A belt drive's shaft runs in two 6001 bearings (12 x 28 x 8), which are pressed into one 28 mm bore before the shaft goes in. This part keeps their inner rings apart.

- The facing sides of the bearings are 14 mm apart.
- The shaft's journal is 12.005 mm, with a 0.3 mm chamfer at its leading end.
- The inner rings' shoulders are 17.1 mm across; nothing may touch the seals or outer rings.
- It turns with the shaft at 37 rpm and carries only endwise push, mainly while the shaft is pressed in.
- With the shaft absent it must stay near enough to centre for the shaft to find its way through.
- 200 a year.

A plain sleeve would drop to the bottom of the bore as soon as the bearings are in, and the shaft would hit its end. So this sleeve has a flange at mid-length, 27.5 across and 1.5 thick, that rests in the 28 mm bore. It can sink only 0.25 mm. Its 12.1 bore then overlaps the shaft by 0.2 mm at most, which the 0.3 mm chamfers on both pieces lead in.

Once the shaft is through, it lifts the flange clear of the bore by about 0.2 mm all round, so nothing rubs.

The sleeve is 14 long and 16 across, below the inner rings' 17.1 shoulders, so it bears on those rings alone. It is turned from 6061 bar; a slow part with no side load needs nothing harder.

The part in FreeCAD (millimetres):

```python
"""Shaft spacer."""

import FreeCAD as App
import Part
from FreeCAD import Vector

BREAK = 0.3  # broken edge
B6001 = (12, 28, 8)
SPACER_FLANGE, SPACER_PLAY = 1.5, 0.5  # it centres a spacer in the bearings' seat
SHAFT_SPACER_BORE, SHAFT_SPACER_L = 12.1, 14
COLLAR_D = 16


def make_spacer(bore, d, length, seat):
    """A sleeve between two inner rings; its flange keeps it in line while the shaft is out."""
    low, flange = (length - SPACER_FLANGE) / 2, seat - SPACER_PLAY
    sleeve = Part.makeCylinder(d / 2, length)
    sleeve = sleeve.fuse(Part.makeCylinder(flange / 2, SPACER_FLANGE, Vector(0, 0, low)))
    sleeve = sleeve.cut(Part.makeCylinder(bore / 2, length + 2, Vector(0, 0, -1))).removeSplitter()
    bore_edges = [e for e in sleeve.Edges
                  if isinstance(e.Curve, Part.Circle) and abs(e.Curve.Radius - bore / 2) < 1e-4]
    return sleeve.makeChamfer(BREAK, bore_edges)


spacer = make_spacer(SHAFT_SPACER_BORE, COLLAR_D, SHAFT_SPACER_L, B6001[1])

result = spacer
Part.show(result)
```
